Design the shaft of a keyhole grasper. It enters the patient through a 5 mm trocar, so its working length must pass a 5.1 mm ring gauge and be smooth.

From the front face:
- a jaw carrier screws in by hand, with a male M4 x 0.5 spigot 5 mm long;
- a handle socket, 5.0 mm bore, starts at 294.5 mm. At 310 mm it steps down to 4.3 mm, and it ends at 321 mm;
- an M2.5 set screw with a flat tip clamps the shaft at 302 mm;
- a rubber cap grips the end behind the socket with a 3.5 mm band from 322 mm. Its floor is at 325.5 mm.

A 3.0 mm sleeve slides inside, and must draw out forwards for cleaning by brush. Loads: 350 N rearward from the carrier, drawn by a 2 mm rod that runs through the tube to the handle, and 10 N sideways 25.5 mm ahead of the front face. The shaft must be replaceable. Yearly need: 3,000.

Bending decides the section. At the socket the moment is 10 x 320 = 3,200 N mm. Stock 5 x 0.9 mm tube has a modulus of 10.2 mm³, which gives 313 MPa. Half-hard 304 yields at about 750 MPa, so it stays straight. Its 3.2 mm bore passes the sleeve and a brush.

The tube is sawn to 325 mm and tapped M4 x 0.5 for 6 mm in front. The wall left outside the thread is 0.5 mm, with 7.1 mm² of section: 350 N makes 50 MPa. Pushed from outside, so slim a tube would buckle at about 140 N. But the rod pulls from within: after 0.6 mm of bow it bears on the bore and holds the tube.

At the rear I turn a 4.97 mm seat for the socket, then a 4.2 mm stub, 15 mm long. The step between them carries the rearward load. The stub runs unbroken into the cap, so the gas has no joint to leak through on the way.

The set screw bears in a groove of 4.5 mm diameter. Any mark it leaves stays below the seat, and the tube still slides out.

The part in CadQuery (millimetres):

```python
"""Shaft tube."""

import cadquery as cq

TUBE_X = 25.5
SOCKET_X = 320
PIVOT_X = 355
PLAY = 0.03
CLEAR = 0.2
LEAD_IN = 0.3
SHAFT_D = 5  # mates with a 5 mm trocar
TUBE_L, TUBE_WALL, STUB_D, STUB_L = 325, 0.9, 4.2, 15  # the stub runs through the socket into the cap
WAIST_D, WAIST_W, SEAT_EDGE = 4.5, 2.4, 0.1  # groove for the set screw, chamfer into the socket
SPIGOT_D = 4
SPIGOT_PITCH = 0.5
TUBE_TAPPED, TUBE_DRILLED = 6, 7
SET_SCREW_X = -27.5
TUBE_BORE = SHAFT_D - 2 * TUBE_WALL
SEAT_FROM, SEAT_TO = SOCKET_X - TUBE_X, TUBE_L - STUB_L
CROSS_HOLE_X = PIVOT_X + SET_SCREW_X - SOCKET_X
WAIST_X = SEAT_FROM + CROSS_HOLE_X

r, seat, waist, stub, bore = SHAFT_D / 2, (SHAFT_D - PLAY) / 2, WAIST_D / 2, STUB_D / 2, TUBE_BORE / 2
tube = (
    cq.Workplane("XY")
    # seat for the socket, shoulder for the rod's pull, stub for the cap
    .polyline([
        (0, r), (0, bore), (TUBE_L, bore), (TUBE_L, stub - CLEAR), (TUBE_L - 2 * CLEAR, stub), (SEAT_TO, stub),
        (SEAT_TO, seat - SEAT_EDGE), (SEAT_TO - LEAD_IN, seat),
        (WAIST_X + WAIST_W / 2, seat), (WAIST_X + WAIST_W / 2, waist),
        (WAIST_X - WAIST_W / 2, waist), (WAIST_X - WAIST_W / 2, seat),
        (SEAT_FROM, seat), (SEAT_FROM - LEAD_IN, r),
    ])
    .close()
    .revolve(360, (0, 0, 0), (1, 0, 0))
    # the jaw carrier screws in
    .copyWorkplane(cq.Workplane("ZY"))
    .cboreHole(SPIGOT_D - SPIGOT_PITCH, SPIGOT_D, TUBE_TAPPED, TUBE_DRILLED)
)

result = tube
```
